Design the toothed pulley that drives a hollow strain wave reducer in a robot's turning axis. The datum is the reducer's input face, which looks down; heights are positive upward.

1. The input is a flange 32 mm across and 6.6 mm thick, with a 19 mm bore and six M3 threads on a 25.5 mm circle. The reducer's body begins 7 mm up.
2. An AT3 belt, 10 mm wide, runs centred at −7.7 mm from an equal 40-tooth pulley that has flanges on both sides.
3. An upright tube of 16 mm, which turns slowly, passes through the middle and must not be touched.
4. A fixed plate lies at −19.5 mm.
5. Torque peaks near 1 N m, at 2000 rpm.
6. The angle must be held without backlash.
7. We need 150 a year.

At 1 N m the belt pulls 1 / 0.0191 = 52 N, so 6061 is strong enough, and it keeps the fast-turning inertia low. The blank is turned and its 40 grooves are milled with a round floor of R1, open at the lower end.

A rim reaches 3 mm up over the reducer's 32 mm flange and centres the pulley from outside, which leaves the full 19 mm bore for the upright tube: 1.5 mm of gap all round. Six screws clamp the faces together.

The tooth face is 11.3 mm long for the 10 mm belt. One flange, 1.2 mm thick, stands above it; the other pulley's two flanges keep the belt from running off downward. A recess 1.5 mm deep in the lower face takes half the height of the screw heads. They end at −15 mm, clear of the plate.

The model, in CadQuery:

```python
"""Theta pulley. Screwed to the reducer's hollow input; z = 0 is that face."""

import math
import cadquery as cq

CLEAR = {3: 3.4, 4: 4.5, 5: 5.5, 6: 6.6}  # ISO 273, medium
FIT = 0.04
LEAD = 0.5  # lead-in chamfer
DECK_Z = 74
DECK_T = 30
DECK_TOP = DECK_Z + DECK_T
THETA_UNIT = dict(size=17, od=84, pcd=74, n=12, body=64, depth=28.5, out_z=20, length=56.5, bore=19, shaft=24, out_d=54, out_pcd=40, in_d=32, in_pcd=25.5)
THETA_TEETH = 40
THETA_IN = DECK_TOP + THETA_UNIT["out_z"] + 1 - THETA_UNIT["length"]
THETA_PULLEY = (55, 66.3, 67.5)  # heights of its lower face, its flange and its hub
PILOT = 1.5
BELT_PITCH = 3
BELT_LAND = 0.2
GROOVE_W = 2.52
GROOVE_FLANK = 25
GROOVE_R = 1


def polar(radius, angle, centre=(0, 0)):
    return centre[0] + radius * math.cos(math.radians(angle)), centre[1] + radius * math.sin(math.radians(angle))


def pitch_radius(teeth):
    return teeth * BELT_PITCH / (2 * math.pi)


def tip_diameter(teeth):
    return 2 * (pitch_radius(teeth) - BELT_LAND)


def groove_centre(teeth, radius):
    """How far from a pulley's axis a circle of that radius touches both flanks of a groove."""
    flank = math.radians(GROOVE_FLANK)
    return tip_diameter(teeth) / 2 - (GROOVE_W / 2 - radius / math.cos(flank)) / math.tan(flank)


def cut_teeth(body, teeth, z, face):
    left, right = (polar(GROOVE_R, side * (90 + GROOVE_FLANK)) for side in (1, -1))
    groove = (
        cq.Workplane("XY")
        .moveTo(*left)
        .threePointArc(polar(GROOVE_R, 180), right)
        .lineTo(*polar(GROOVE_R, -GROOVE_FLANK, right))
        .lineTo(*polar(GROOVE_R, GROOVE_FLANK, left))
        .close()
        .extrude(face)
        .val()
    )
    grooves = (
        cq.Workplane("XY", origin=(0, 0, z))
        .polarArray(groove_centre(teeth, GROOVE_R), 0, 360, teeth)
        .eachpoint(lambda loc: groove.moved(loc))
    )
    return body.cut(grooves)


low, flange, hub = (z - THETA_IN for z in THETA_PULLEY)
tip, unit = tip_diameter(THETA_TEETH), THETA_UNIT
bore_r, in_r, tip_r = unit["bore"] / 2, unit["in_d"] / 2, tip / 2
seat_r = (unit["in_d"] + FIT) / 2

pulley = (
    cq.Workplane("XZ")
    .polyline([
        (bore_r, low + PILOT),
        (in_r, low + PILOT),
        (in_r, low),
        (tip_r, low),
        (tip_r, flange),
        (tip_r + 2, flange),
        (tip_r + 2, hub),
        (tip_r, hub),
        (tip_r, 3 - LEAD),
        (tip_r - LEAD, 3),
        (seat_r + LEAD, 3),
        (seat_r, 3 - LEAD),
        (seat_r, 0),
        (bore_r, 0),
    ])
    .close()
    .revolve(360, (0, 0), (0, 1))
)
pulley = cut_teeth(pulley, THETA_TEETH, low, flange - low)

screws = (
    cq.Workplane("XY")
    .polarArray(unit["in_pcd"] / 2, 0, 360, 6)
    .circle(CLEAR[3] / 2)
    .extrude(low)
)
result = pulley.cut(screws)
```
